Please design the gripping end of a robot's vacuum tool. It picks up oiled steel lids, flat or domed to 80 mm radius, and we need 20,000 a year.

Take the holder's wide, flat face as datum. A hollow connector hangs from it on the axis: M6 thread, 7 mm stem, and a flat head 16 mm across and 2 mm thick whose upper side is 4.8 mm below the datum. Your part is held between head and face, must seal there, and is changed by hand.

The lid may be at most 25 mm below the datum. A button on it, 12 mm across and 6 mm high, must stay clear of the head. There is room for 45 mm across.

At 0.7 bar below atmosphere it must hold 67.6 N on flat work. Mass: under 10 g. Temperature: 5 to 60 °C.

The pull sets the diameter: 67.6 N / 0.07 MPa = 966 mm², a 35.1 mm circle. I put the sealing edge at 36 mm, inside a 40 mm rim.

Nitrile rubber stands the oil. Compression moulding suits one simple shape with no undercuts.

The skirt is a solid wedge, so that the pull does not roll the lip inward. A 20° lip cone stands proud of an 8° face, so an 80 mm dome meets the lip first. Six grooves, 0.4 mm deep, keep vacuum under the face once it lies on the lid. They stop at 31 mm across, short of the seal.

The 18 mm bell lets the head in. Its ceiling is 13 mm above the lip, which puts the head's underside at 11 mm and clears the button.

The 6.4 mm bore passes the thread and grips the stem. The neck is 5.5 mm long, so the 4.8 mm gap squeezes it by 13% and seals it.

The model, in CadQuery:

```python
"""Cup. The origin is on the axis in the plane of the lip, with Z up.

The holder's face, the brief's datum, lies at Z = 17.8 once it has squeezed the neck from 5.5 to 4.8 mm.
"""

import math
import cadquery as cq

RIM_D = 40
HEIGHT = 18.5
LIP_EDGE = 0.5
SKIRT_SLOPE = 42
BODY_D = 26.4
BLEND_R = 6
SHOULDER_R = 3.2
COLLAR_D = 11.2
COLLAR_H = 2.2
COLLAR_EDGE_R = 0.1
BORE_D = 6.4
NECK_L = 5.5
LEAD_IN_R = 0.5
SEAM_DROP = 0.4
SEAM_STEP = 0.05
BELL_D = 18
BELL_DRAFT = 1
BELL_CORNER_R = 1
SEAL_D = 36
LIP_SLOPE = 20
LIP_BLEND_R = 4
FACE_D = 32
FACE_SLOPE = 8
GROOVES = 6
GROOVE_R = 0.6
GROOVE_DEPTH = 0.4
GROOVE_END_D = 30  # to the centres of their round ends
SKIRT_RISE = math.tan(math.radians(SKIRT_SLOPE))
FACE_RISE = math.tan(math.radians(FACE_SLOPE))
BELL_TAPER = math.tan(math.radians(BELL_DRAFT))
ROOT_Z = LIP_EDGE + (RIM_D - BODY_D) / 2 * SKIRT_RISE
ROOF_Z = HEIGHT - COLLAR_H
SEAM_Z = HEIGHT - SEAM_DROP
COLLAR_TOP_D = COLLAR_D - 2 * SEAM_STEP
SEAT_Z = HEIGHT - NECK_L
FACE_Z = (SEAL_D - FACE_D) / 2 * math.tan(math.radians(LIP_SLOPE))
FACE_APEX_Z = FACE_Z + FACE_D / 2 * FACE_RISE
MOUTH_D = BELL_D + 2 * SEAT_Z * BELL_TAPER
# Where the bell's wall meets the face
BELL_FOOT_R = (MOUTH_D / 2 - FACE_APEX_Z * BELL_TAPER) / (1 - FACE_RISE * BELL_TAPER)
BELL_FOOT_Z = FACE_APEX_Z - BELL_FOOT_R * FACE_RISE
GROOVE_L = GROOVE_END_D / 2 / math.cos(math.radians(FACE_SLOPE))


def turned(points, rounds):
    """A half section turned about Z, with its corners rounded as listed by (corner, radius)."""
    sketch = cq.Sketch().polygon([*points, points[0]])
    for (x, z), radius in rounds:
        sketch.reset().vertices(cq.selectors.NearestToPointSelector((x, z, 0))).fillet(radius)
    sketch.reset()
    return cq.Workplane("XZ").placeSketch(sketch).revolve(360, (0, 0, 0), (0, 1, 0))


def groove_form():
    """One round-ended groove, which runs down the face from the axis along +X."""
    mid = GROOVE_R * math.sqrt(0.5)
    return (
        cq.Workplane("XZ", origin=(0, 0, FACE_APEX_Z + GROOVE_DEPTH - GROOVE_R))
        .transformed(rotate=(0, 0, -FACE_SLOPE))
        .moveTo(-GROOVE_R, 0)
        .threePointArc((-mid, -mid), (0, -GROOVE_R))
        .lineTo(GROOVE_L, -GROOVE_R)
        .threePointArc((GROOVE_L + mid, -mid), (GROOVE_L + GROOVE_R, 0))
        .close()
        .revolve(360, (0, 0, 0), (1, 0, 0))
    )


groove = groove_form()

# Lip, skirt, body and collar with its seam
outside = turned(
    [
        (0, 0), (RIM_D / 2, 0), (RIM_D / 2, LIP_EDGE), (BODY_D / 2, ROOT_Z), (BODY_D / 2, ROOF_Z),
        (COLLAR_D / 2, ROOF_Z), (COLLAR_D / 2, SEAM_Z), (COLLAR_TOP_D / 2, SEAM_Z),
        (COLLAR_TOP_D / 2, HEIGHT), (0, HEIGHT),
    ],
    [
        ((BODY_D / 2, ROOT_Z), BLEND_R),
        ((BODY_D / 2, ROOF_Z), SHOULDER_R),
        ((COLLAR_TOP_D / 2, HEIGHT), COLLAR_EDGE_R),
    ],
)

# Lip cone, face, bell and neck: one open passage from the work to the vacuum line
inside = turned(
    [
        (0, 0), (SEAL_D / 2, 0), (FACE_D / 2, FACE_Z), (BELL_FOOT_R, BELL_FOOT_Z),
        (BELL_D / 2, SEAT_Z), (BORE_D / 2, SEAT_Z), (BORE_D / 2, HEIGHT), (0, HEIGHT),
    ],
    [
        ((FACE_D / 2, FACE_Z), LIP_BLEND_R),
        ((BELL_FOOT_R, BELL_FOOT_Z), BELL_CORNER_R),
        ((BELL_D / 2, SEAT_Z), BELL_CORNER_R),
        ((BORE_D / 2, SEAT_Z), LEAD_IN_R),
    ],
)
cup = outside.cut(inside)

# Vacuum grooves
for i in range(GROOVES):
    cup = cup.cut(groove.rotate((0, 0, 0), (0, 0, 1), (i + 0.5) * 360 / GROOVES))

result = cup
```
